This part closes the suction duct in the base of a window cleaning robot and carries the fan. Millimetres from the fan's axis; z from the base's floor.
- Foam gasket on the floor, 4 wide and 2 thick, on a racetrack of radius 25.5 about y ±84. Squeeze 0.6.
- Base bosses, tops at z 6.5: (±17.5, ±27), (0, ±100).
- Impeller above: inlet skirt of Ø27.8 bore, foot at z 13.6, turning at 22,000 rpm.
- Fan housing: plate underside at z 26.2, holes at (30, 30.5), (-42.5, 24) and half a turn on. Its two half-round volute walls, radius 39.6 inside about x ±4.2, stand on 2 mm foam on the deck, squeezed 0.6. Cheeks under the plate centre it on the cover's bosses, Ø5.8 at the top, with 0.05 play a side.
- Gearbox feet at z 11: (-14, 46.5), (17, 49) and half a turn on. Ø16.1 gearbox spigots pass down at (0, ±72), with 1.5 mm foam washers under the gearboxes.
- Pressure tube, 2.5 bore, at (-21, 44).
- Vacuum up to 4,100 Pa; damp air.
- 50,000 a year.

Duct roof, fan mount and inlet all have to line up, so I make them one ABS moulding.

The deck is 2 mm thick with its top at z 10, which leaves 0.5 mm of squeeze on the gearbox washers. At 4,100 Pa the air presses it down with about 42 N, toward the gasket. A 1.8 mm wall hangs from it and sinks 0.6 mm into the foam.

The inlet nozzle narrows to 24 mm and rises 2 mm into the impeller's skirt. The gap round it is 0.7 mm, so nothing rubs. That leaves a ring of 60 mm² open, though: at 4,100 Pa about 3 litres of air a second slip back through it, and the fan has to move them again.

Four bosses 16.2 mm high carry the fan housing. They stand outside the duct and are cored from both ends to keep their walls even. The gearbox screws lie over the duct, so their holes are blind and leak nothing. Screw heads sit in wells in the deck. A tapered stub with a 1.2 mm hole takes the pressure tube.

The model, in build123d:

```python
"""Duct cover. z = 0 is the glass, 18 below the brief's datum, the base's floor."""

import math
from build123d import *

WALL = 2
THIN_WALL = 1.8
DRAFT = 1
SCREW_L = 8
PILOT_R, CLEAR_R, BOSS_R = 1.15, 1.7, 3.2  # radii of a 2.9 mm self-tapping screw's pilot, clearance hole and boss
DISC_Y = 72  # each disc from the fan's axis
BASE_Z = 16
FLOOR_Z = BASE_Z + WALL
DUCT_R = 25.5
DUCT_END = 84
DUCT = [(0, -DUCT_END, DUCT_R), (0, DUCT_END, DUCT_R)]
GASKET_W = 4
GASKET_T = 2
GASKET_SQUEEZE = 0.6
DECK_Z, WELL_Z = 28, 24.5  # top of the duct cover, and its seat on the base
COVER_SCREWS = [(sx * 17.5, sy * 27) for sx in (1, -1) for sy in (1, -1)] + [(0, 100), (0, -100)]
TAP_AT = (-21, 44)
TAP_TOP = 37
INLET_R = 12
SHROUD_Z = 34
VOLUTE_R = 39.6
VOLUTE_OFFSET = 4.2
FAN_TOP = 46
FAN_SCREWS = [(30, 30.5), (-42.5, 24), (-30, -30.5), (42.5, -24)]
TRAY_Z = 29
SPIGOT_R = 8
MOUNTS = [(-14, -25.5), (17, -23), (3, 55)]  # two on the duct cover, one on the base


def lean(height, draft=DRAFT):
    return abs(height) * math.tan(math.radians(draft))


def outline(corners, grow=0.0, z=0.0):
    """Lines and arcs anticlockwise round the circles (x, y, r); a negative r is a hollow corner."""
    circles = [(Vector(x, y, z), r + grow) for x, y, r in corners]
    normals, edges = [], []
    for (a, ra), (b, rb) in zip(circles, circles[1:] + circles[:1]):
        turn = math.atan2((b - a).Y, (b - a).X) - math.acos((ra - rb) / (b - a).length)
        normals.append(Vector(math.cos(turn), math.sin(turn)))
    for k, (centre, r) in enumerate(circles):
        before, after, (ahead, r_ahead) = normals[k - 1], normals[k], circles[(k + 1) % len(circles)]
        edges.append(Edge.make_tangent_arc(centre + before * r, Vector(-before.Y, before.X), centre + after * r))
        edges.append(Edge.make_line(centre + after * r, ahead + after * r_ahead))
    return Wire(edges)


def prism(corners, root, tip, grow=0.0, draft=DRAFT):
    """An outline extruded from z = root to z = tip, with draft."""
    return Solid.make_loft([outline(corners, grow, root), outline(corners, grow - lean(tip - root, draft), tip)], ruled=True)


def fence(corners, root, tip, inner, outer):
    """A drafted rib along an outline."""
    return prism(corners, root, tip, outer, 0.6) - prism(corners, root, tip, inner, -0.6)


def turned(*profile):
    """A closed profile of (r, z) points, revolved about z."""
    return Solid.revolve(Face(Wire.make_polygon([(r, 0, z) for r, z in profile])), 360, Axis.Z)


def post(r, tip, root, draft=0.8):
    """A boss or core pin of radius r at its tip."""
    return turned((0, tip), (r, tip), (r + lean(tip - root, draft), root), (0, root))


def pilot(mouth, floor):
    """A drafted hole for a self-tapping screw."""
    return post(PILOT_R + 0.04 - lean(mouth - floor, 0.7), floor, mouth, 0.7)


def both_ends(points):
    """Places about a disc's axis, as they lie in the robot."""
    return [(s * u, s * (DISC_Y + v)) for s in (1, -1) for u, v in points]


def fan_plan(grow, ear):
    """The outline of both volutes, with an ear at each screw."""
    with BuildSketch() as plan:
        SlotCenterToCenter(2 * VOLUTE_OFFSET, 2 * (VOLUTE_R + grow))
        with Locations(*FAN_SCREWS):
            Circle(ear)
        fillet([v for v in plan.vertices() if any(abs(math.dist((v.X, v.Y), p) - ear) < 0.01 for p in FAN_SCREWS)
                and math.hypot(abs(v.X) - VOLUTE_OFFSET, v.Y) < VOLUTE_R + grow + 0.01], 2)
    return plan.sketch


under = DECK_Z - WALL
with BuildPart() as cover:
    with BuildSketch(Plane.XY.offset(under)):
        SlotCenterToCenter(2 * DUCT_END, 2 * DUCT_R + GASKET_W, rotation=90)
        add(fan_plan(2.2, 5))
    extrude(amount=WALL)
    add(fence(DUCT, under, FLOOR_Z + GASKET_T - GASKET_SQUEEZE, -THIN_WALL / 2, THIN_WALL / 2))
    add(turned((0, DECK_Z), (INLET_R + 1.28, DECK_Z), (INLET_R + 1.2, SHROUD_Z - 0.9), (INLET_R + 0.75, SHROUD_Z - 0.4), (0, SHROUD_Z - 0.4)))  # inlet nozzle, with a bell mouth
    add(turned((0, under), (INLET_R + 1.4, under), (INLET_R + 0.5, under + 0.6), (INLET_R + 0.08, DECK_Z), (INLET_R, SHROUD_Z), (0, SHROUD_Z)), mode=Mode.SUBTRACT)
    with Locations(*COVER_SCREWS):
        add(post(4.6, WELL_Z, under))
        add(post(3.1, WELL_Z + THIN_WALL, DECK_Z), mode=Mode.SUBTRACT)
        add(post(CLEAR_R, WELL_Z, DECK_Z, 0), mode=Mode.SUBTRACT)
    with Locations(*FAN_SCREWS):
        r, top = BOSS_R - 0.3, FAN_TOP - THIN_WALL
        add(turned((0, DECK_Z), (r + lean(top - DECK_Z, 0.8), DECK_Z), (r, top - 0.4), (r - 0.4, top), (0, top)))
        add(pilot(FAN_TOP - THIN_WALL, FAN_TOP - THIN_WALL - SCREW_L), mode=Mode.SUBTRACT)
        add(post(1.5, FAN_TOP - THIN_WALL - SCREW_L - 1.5, under), mode=Mode.SUBTRACT)
    with Locations(*both_ends(MOUNTS[:2])):  # blind, so that the duct stays tight
        add(post(BOSS_R - 0.2, TRAY_Z - SCREW_L, TRAY_Z))
        add(pilot(TRAY_Z, TRAY_Z - SCREW_L + 1.2), mode=Mode.SUBTRACT)
    with Locations(*both_ends([(0, 0)])):
        add(post(SPIGOT_R + 0.25, under, DECK_Z, 0), mode=Mode.SUBTRACT)
    with Locations(TAP_AT):
        add(turned((0, DECK_Z), (2.2, DECK_Z), (2.15, DECK_Z + 2), (1.6, DECK_Z + 2), (1.5, TAP_TOP - 0.5), (1.3, TAP_TOP), (0, TAP_TOP)))
        add(post(0.6, TAP_TOP, under), mode=Mode.SUBTRACT)

result = cover.part
```
